- Job: the visible counter-electrode along one long side of an ionizing air bar; each bar has one on either side. 10,000 a year.
- Datum: the floor of the housing's groove, its centre line, and the housing's end face where the strip is connected.
- Groove: 342 mm long, open at both ends until caps close them, 7.4 mm high and 0.8 mm deep behind a 5 mm opening. The electrode goes in from the connected end.
- Connection: a 0.46 mm stainless link lies flat on that end face. Its free pad runs from 0.7 to 3.5 mm inward of the groove's floor and is at least 4 mm high, centred on the groove.
- Current: 1 mA at most.
- Exposed to room air, corona products and wiping.

An exposed electrode must not rust, and the link it is welded to is stainless, so this is stamped from 304 strip, 0.46 mm thick.

It is 7 mm high: 0.4 mm less than the groove, so it slides, and 1 mm more than the opening on each edge, so it can't fall out. The straight part is 340 mm long, 1 mm short of the housing at each end. The corners of the leading end are cut off by 1.5 mm to find the groove.

At the other end a 4 mm wide tail turns through 90° round the housing's end and lies on the outside of the link. It overlaps the pad by 2.8 mm, enough for a spot weld. The inner bend radius is 0.5 mm, about one thickness. No wire or screw is needed on the visible side.

The part in FreeCAD (millimetres):

```python
"""Ground strip. Lies along X with its show face down; the tail turns up round the housing's end.

The origin is on the show face, on the groove's centre line and halfway along the housing:
the groove's floor is at z = 0.46, and the end face where the strip is connected at x = 171.
STRIP_Y (the groove's floor) and TAIL_Y (the tail's tip) count from the middle of the bar's width.
"""

import math

import FreeCAD as App
import Part
from FreeCAD import Vector

END = 171  # half the housing's length
STRIP_W = 7
STRIP_T = 0.46
STRIP_Y = 14.2
STRIP_LEAD = 1.5
TAIL_W, TAIL_Y, BEND_R = 4, 10.7, 0.5
STRIP_L = 2 * END - 2

inside = END + STRIP_T
outside = inside + STRIP_T
top = STRIP_Y + STRIP_T - TAIL_Y
bend_x, bend_z = inside - BEND_R, STRIP_T + BEND_R  # centre of the bend


def point(x, z):
    """A point on the tail's side profile."""
    return Vector(x, -TAIL_W / 2, z)


def bend(r):
    """The quarter turn from the strip up into the tail."""
    d = r * math.sqrt(0.5)
    return Part.Arc(
        point(bend_x, bend_z - r),
        point(bend_x + d, bend_z - d),
        point(bend_x + r, bend_z),
    ).toShape()


side = Part.Wire([
    Part.makeLine(point(0, 0), point(bend_x, 0)),
    bend(BEND_R + STRIP_T),
    Part.makeLine(point(outside, bend_z), point(outside, top)),
    Part.makeLine(point(outside, top), point(inside, top)),
    Part.makeLine(point(inside, top), point(inside, bend_z)),
    bend(BEND_R),
    Part.makeLine(point(bend_x, STRIP_T), point(0, STRIP_T)),
    Part.makeLine(point(0, STRIP_T), point(0, 0)),
])
tail = Part.Face(side).extrude(Vector(0, TAIL_W, 0))

x, y = STRIP_L / 2, STRIP_W / 2
outline = Part.makePolygon([
    Vector(-x + STRIP_LEAD, -y, 0),
    Vector(x, -y, 0),
    Vector(x, y, 0),
    Vector(-x + STRIP_LEAD, y, 0),
    Vector(-x, y - STRIP_LEAD, 0),
    Vector(-x, -y + STRIP_LEAD, 0),
    Vector(-x + STRIP_LEAD, -y, 0),
])
strip = Part.Face(outline).extrude(Vector(0, 0, STRIP_T))

result = strip.fuse(tail).removeSplitter()
Part.show(result)
```
